This is the fixed housing of a robot joint reducer; astride a datum plane through their middles it holds forty loose steel pins, 5 mm across and 20 long, on a 120 mm circle, round two orbiting discs that reach 59.8 mm from the axis, and bearing outer rings of 128 mm stand against it 10.2 mm either side of the datum. A 131 x 7 mm seal ends flush with its front rim, 30 mm forward, while the robot holds it by a 159 mm flange outline, sixteen M6 screws on a 148 mm circle and 135 mm h7 registers front and rear, the rear one greasetight in a plain bore. It reacts 2,060 N m at an emergency stop and 1,650 N m of tilt, the pins may have only a few microns of play, fitters must free it without prying, and 12,000 are needed a year.

Ductile iron, sand cast, gives a stiff ring that broaches and grinds well. The pins lie in half-round grooves of 5.003 mm in a land 20.4 mm wide. The grooves run straight through, so a broach can pass, and their chamfered mouths lead the pins in. They are then form-ground true to the bearing seats.

The seats are ground to 127.98 mm for a 0.02 mm press, and the land's two sides are their shoulders. The 22 mm flange surrounds most of the land, from 16.5 mm behind the datum to 5.5 mm in front, and stiffens it where the pins push. In front of the flange 5 mm of wall remains behind the grooves. The seal seat leaves 2 mm inside the front register.

A groove 1.5 mm deep in the rear register takes a 2 mm O-ring. Two M6 threads between the screw holes, opposite each other, jack the housing off.

CAD program (CadQuery, mm):

```python
"""Case."""

import cadquery as cq

PINS = 40
PIN_CIRCLE_D = 120
PIN_D = 5
DISC_T = 10
DISC_PLAY = 0.1
CHAMFER, EDGE_BREAK, ROOT_R = 0.5, 0.3, 0.4
MAIN_PRESS = 0.02
GROOVE_PLAY = 0.003  # ring pins are graded from 4.998 to 5.002 mm, and all can spin in their grooves
MAIN_OD = 128
PLATE_T = 22.5
POST_H = 21
FLANGE_D, FLANGE_T, BARREL_D, BARREL_H, RIM_DROP = 159, 22, 135, 24.5, 3  # the barrel is an h7 pilot
BOLTS, BOLT_HOLE_D, BOLT_CIRCLE_D = 16, 6.6, 148  # ISO 273 clearance for M6
JACKS, JACK_THREAD, JACK_ANGLE = 2, 6, 4.5 * 360 / BOLTS  # M6 jacking holes
PILOT_H = 10
SEAL_OD = 131
SEAL_W = 7
O_RING_D = 132
O_GROOVE_W = 2.7
O_GROOVE_DROP = 1.5
LAND_W = 2 * DISC_T + 4 * DISC_PLAY
FACE = POST_H / 2 + PLATE_T
RIM = FACE - RIM_DROP
FLANGE_TOP = RIM - BARREL_H
FLANGE_BOTTOM = FLANGE_TOP - FLANGE_T
CASE_BOTTOM = FLANGE_BOTTOM - PILOT_H
CASE_SEAT_D = MAIN_OD - MAIN_PRESS


def half_section(*corners):
    """A section to revolve about Z. A corner is (diameter, z), with a chamfer (+) or a radius (-) as a third size."""
    outline = cq.Wire.makePolygon([cq.Vector(c[0] / 2, c[1], 0) for c in corners], close=True)
    section = cq.Sketch().face(outline)
    for d, z, size in (c for c in corners if len(c) == 3):
        corner = section.reset().vertices(cq.selectors.NearestToPointSelector((d / 2, z, 0)))
        if size > 0:
            section = corner.chamfer(size)
        else:
            section = corner.fillet(-size)
    return cq.Workplane("XZ").placeSketch(section.reset())


def through_bore(d, length, mouth):
    """The room of a bore below z = 0, chamfered at both ends."""
    return half_section((0, 0), (d + 2 * mouth, 0), (d, -mouth), (d, mouth - length),
                        (d + 2 * mouth, -length), (0, -length)).revolve(360, (0, 0, 0), (0, 1, 0))


def ring_of(tool, z, circle_d, count, start=0):
    """Copies of a tool around Z, with their tops at z."""
    return (
        cq.Workplane("XY", origin=(0, 0, z))
        .polarArray(circle_d / 2, start, 360, count)
        .eachpoint(lambda loc: tool.val().moved(loc), True)
    )


groove_top, seal_floor = FLANGE_BOTTOM - O_GROOVE_DROP, RIM - SEAL_W
bolt_hole = through_bore(BOLT_HOLE_D, FLANGE_T, EDGE_BREAK)
jack_hole = through_bore(JACK_THREAD, FLANGE_T, EDGE_BREAK)
pin_groove = through_bore(PIN_D + GROOVE_PLAY, LAND_W, EDGE_BREAK).rotate((0, 0, 0), (0, 0, 1), 180)
case = half_section(
    (SEAL_OD, RIM, CHAMFER), (BARREL_D, RIM, EDGE_BREAK), (BARREL_D, FLANGE_TOP, -ROOT_R),
    (FLANGE_D, FLANGE_TOP, CHAMFER), (FLANGE_D, FLANGE_BOTTOM, CHAMFER), (BARREL_D, FLANGE_BOTTOM, -ROOT_R),
    # Rear pilot with its O-ring groove
    (BARREL_D, groove_top), (O_RING_D, groove_top), (O_RING_D, groove_top - O_GROOVE_W),
    (BARREL_D, groove_top - O_GROOVE_W), (BARREL_D, CASE_BOTTOM, CHAMFER),
    # Bearing seats on both sides of the pin land
    (CASE_SEAT_D, CASE_BOTTOM, CHAMFER), (CASE_SEAT_D, -LAND_W / 2, -ROOT_R), (PIN_CIRCLE_D, -LAND_W / 2, CHAMFER),
    (PIN_CIRCLE_D, LAND_W / 2, CHAMFER), (CASE_SEAT_D, LAND_W / 2, -ROOT_R), (CASE_SEAT_D, seal_floor, EDGE_BREAK),
    (SEAL_OD, seal_floor, -ROOT_R)).revolve(360, (0, 0, 0), (0, 1, 0))
# Half-round pin grooves with a lead-in at each end
case = case.cut(ring_of(pin_groove, LAND_W / 2, PIN_CIRCLE_D, PINS))
case = case.cut(ring_of(bolt_hole, FLANGE_TOP, BOLT_CIRCLE_D, BOLTS))
case = case.cut(ring_of(jack_hole, FLANGE_TOP, BOLT_CIRCLE_D, JACKS, JACK_ANGLE))

result = case
```
